Behind the windows in the left half of the mower's nose we want a silver radiator mesh, as on an old car. It carries no load, but must not rattle or fall out.

Datum: x forward from the rear axle, y left from the middle, z from the ground, in mm. The shell is 3 thick. A rib stands forward on the middle line, out to y 14; beside it the skin passes through (414, 220), (425, 162) and (416, 105) in x and z, and falls back about 8 by y 87. Five windows start at y 17 and end in half rounds:

- z 213, 22 high, to y 94
- z 179, 21 high, to y 87
- z 147, 20 high, to y 80
- z 118, 18 high, to y 73
- z 89, 16 high, to y 65

They are cut through forward and 15° down. The shell's lower rim is at z 75 out to y 64, then steps up to 91. Sun and rain.

Five separate panes would be slow to fit, so one moulding carries all five on a common flange, glued to the inside of the shell. ASA in silver-grey needs no paint and stands the sun.

The flange is 1.5 mm thick and follows the nose's curve, with 0.1 mm left for glue. The panes stand forward from it into the windows, with 0.3 mm of clearance all round, and end 1.7 mm below the skin. This makes the mesh look set in, and the panes place the part while the glue dries.

The mesh has square holes of about 2.5 mm on a 5 mm pitch. The webs between them are as wide as the holes, so plastic fills them reliably. All holes point along the windows' own direction and taper slightly, so fixed pins in the mould form them without slides. The flange's top edge is cut blunt, because the curve would otherwise run out to a feather.

CAD program (CadQuery, mm):

```python
"""Left grille."""

import math
import cadquery as cq

WALL = 3
HOOD = [(-150, 273, -150, 100, -222, 222, 6.5), (-85, 286, -85, 100, -220, 220, 6.3), (0, 293, 0, 100, -219, 219, 5.6), (100, 296, 90, 100, -222, 222, 5.2),
        (200, 295, 170, 100, -226, 226, 4.6), (290, 287, 225, 95, -219, 219, 4.0), (372, 267, 255, 88, -212, 212, 3.3), (421, 223, 270, 80, -208, 208, 2.8),
        (428, 161, 276, 70, -206, 206, 2.55), (416, 106, 278, 58, -205, 205, 2.45), (402, 45, 278, 45, -205, 205, 2.4)]
SKIN_LEAN = 0.07  # the arches lean in from their feet
SHELL_TILT = 15  # the shell leaves its core up and forward, over the bulge of the nose
WINDOW_Y, WINDOW_ROLL = 17, -1.3  # the roll keeps a window level on the curved nose
WINDOWS = [(419, 213, 22, 94), (427, 179, 21, 87), (426, 147, 20, 80), (420, 118, 18, 73), (414, 89, 16, 65)]  # x and z of the middle line, height, outer end y
MESH_PITCH, MESH_HOLE = 5, 2.4
GRILLE = [(14, 77), (64, 75.5), (72, 91), (100, 198), (100, 214), (94, 220), (14, 223)]  # the glue flange, seen along the slide


def blend(rows, t):
    """The row at t (0 to 1) on the smooth curve that the rows steer."""
    beyond = lambda end, next_one: [2 * a - b for a, b in zip(end, next_one)]
    rows = [beyond(rows[0], rows[1]), *rows, beyond(rows[-1], rows[-2])]
    k = max(0, min(int(t * (len(rows) - 3)), len(rows) - 4))
    s = t * (len(rows) - 3) - k
    weights = ((1 - s) ** 3, 3 * s**3 - 6 * s**2 + 4, -3 * s**3 + 3 * s**2 + 3 * s + 1, s**3)
    return [sum(w * v for w, v in zip(weights, column)) / 6 for column in zip(*rows[k:k + 4])]


def arch_point(row, angle):
    crown_x, crown_z, foot_x, foot_z, y0, y1, full = row
    c, s = math.cos(angle), math.sin(angle)
    size = (abs(c) ** full + abs(s) ** full) ** (-1 / full)
    half = (y1 - y0) / 2 - SKIN_LEAN * math.hypot(crown_x - foot_x, crown_z - foot_z) * s * size
    return foot_x + (crown_x - foot_x) * s * size, (y0 + y1) / 2 + half * c * size, foot_z + (crown_z - foot_z) * s * size


def arch(rows, t, depth, spans):
    """The closed section at t, lying depth under the skin."""
    row, ahead = blend(rows, t), blend(rows, t + 0.001)
    fine = [arch_point(row, k * math.pi / 240) for k in range(241)]
    run = [0]
    for a, b in zip(fine, fine[1:]):
        run.append(run[-1] + math.dist(a, b))
    flat = cq.Vector(row[1] - row[3], 0, row[2] - row[0]).normalized()
    points = []
    for k in range(spans + 1):
        along = run[-1] * k / spans
        i = min(sum(r <= along for r in run) - 1, 239)
        angle = (i + (along - run[i]) / (run[i + 1] - run[i])) * math.pi / 240
        here = cq.Vector(arch_point(row, angle))
        across = cq.Vector(arch_point(row, angle + 0.001)) - cq.Vector(arch_point(row, angle - 0.001))
        normal = across.cross(cq.Vector(arch_point(ahead, angle)) - here).normalized()
        within = normal - flat * normal.dot(flat)
        points.append(here - within * (depth / within.Length**2))
    skin = cq.Edge.makeSpline(points, parameters=list(range(spans + 1)))
    return cq.Wire.assembleEdges([skin, cq.Edge.makeLine(points[-1], points[0])])


def hood(depth=0, start=0):
    """A smooth solid through the hood's arches; with depth, the room inside a wall of that thickness."""
    count = round(3 * (len(HOOD) - 1) * (1 - start))
    return cq.Solid.makeLoft([arch(HOOD, start + (1 - start) * k / count, depth, 32) for k in range(count + 1)])


def on_nose(x, z):
    """A place whose x is the way of the nose's slide, square to the shell's own way out of its mould."""
    return cq.Location((x, 0, z), (0, 1, 0), SHELL_TILT)


def on_window(x, z):
    """The place of a window's middle line, rolled level."""
    return on_nose(x, z) * cq.Location((0, 0, 0), (1, 0, 0), WINDOW_ROLL)


def window(x, z, height, end, shrink=0):
    """One window of the left grille."""
    r = height / 2 - shrink
    pane = (
        cq.Workplane("YZ", origin=(-35, 0, 0))
        .moveTo(end - height / 2, r)
        .lineTo(WINDOW_Y + shrink, r)
        .lineTo(WINDOW_Y + shrink, -r)
        .lineTo(end - height / 2, -r)
        .threePointArc((end - shrink, 0), (end - height / 2, r))
        .close()
        .extrude(50)
    )
    return cq.Workplane(obj=pane.val().moved(on_window(x, z)))


NOSE_PLACE = on_nose(410, 0)
GRILLE_BACK = (WALL + 1.6, 0.6)  # depth under the skin, and where on the hood it begins
GRILLE_LAND = cq.Location((400, 0, 230), (1, 0, 0), 3) * cq.Location((0, 0, 0), (0, 1, 0), -25)  # blunts the flange's top edge


def mesh_holes(x, z, height, end):
    """The square holes of one of the left grille's panes."""
    half = MESH_HOLE / 2 + 0.2
    rows = round((height - 1) / MESH_PITCH)
    points = []
    for up in [(k - (rows - 1) / 2) * MESH_PITCH for k in range(rows)]:
        reach = end - height / 2 + math.sqrt(max((height / 2 - 1) ** 2 - (abs(up) + half) ** 2, 0))
        columns = int((reach - WINDOW_Y - 3 - half) / MESH_PITCH) + 1
        points += [(up, WINDOW_Y + 3 + k * MESH_PITCH) for k in range(columns)]
    pins = (
        cq.Workplane("ZY", origin=(8, 0, 0))
        .pushPoints(points)
        .rect(2 * half, 2 * half)
        .extrude(38, taper=0.6)
    )
    return cq.Workplane(obj=pins.val().moved(on_window(x, z)))


def grille_blank():
    """The left grille's panes and glue flange, solid to the back."""
    flange = cq.Workplane("YZ", origin=(-95, 0, 0)).polyline(GRILLE).close().extrude(95)
    blank = cq.Workplane(obj=flange.val().moved(NOSE_PLACE)).intersect(hood(WALL + 0.1, 0.6))
    panes = hood(WALL - 1.3, 0.6)
    for sizes in WINDOWS:
        blank = blank.union(window(*sizes, 0.3).intersect(panes))
    return blank


def make_grille_left():
    # What the mould's core takes away: all behind the grille, and all over the land.
    land = cq.Workplane(cq.Plane(GRILLE_LAND)).rect(120, 260).extrude(50)
    grille = grille_blank().cut(hood(*GRILLE_BACK)).cut(land)
    for sizes in WINDOWS:
        grille = grille.cut(mesh_holes(*sizes))
    return grille


result = make_grille_left()
```
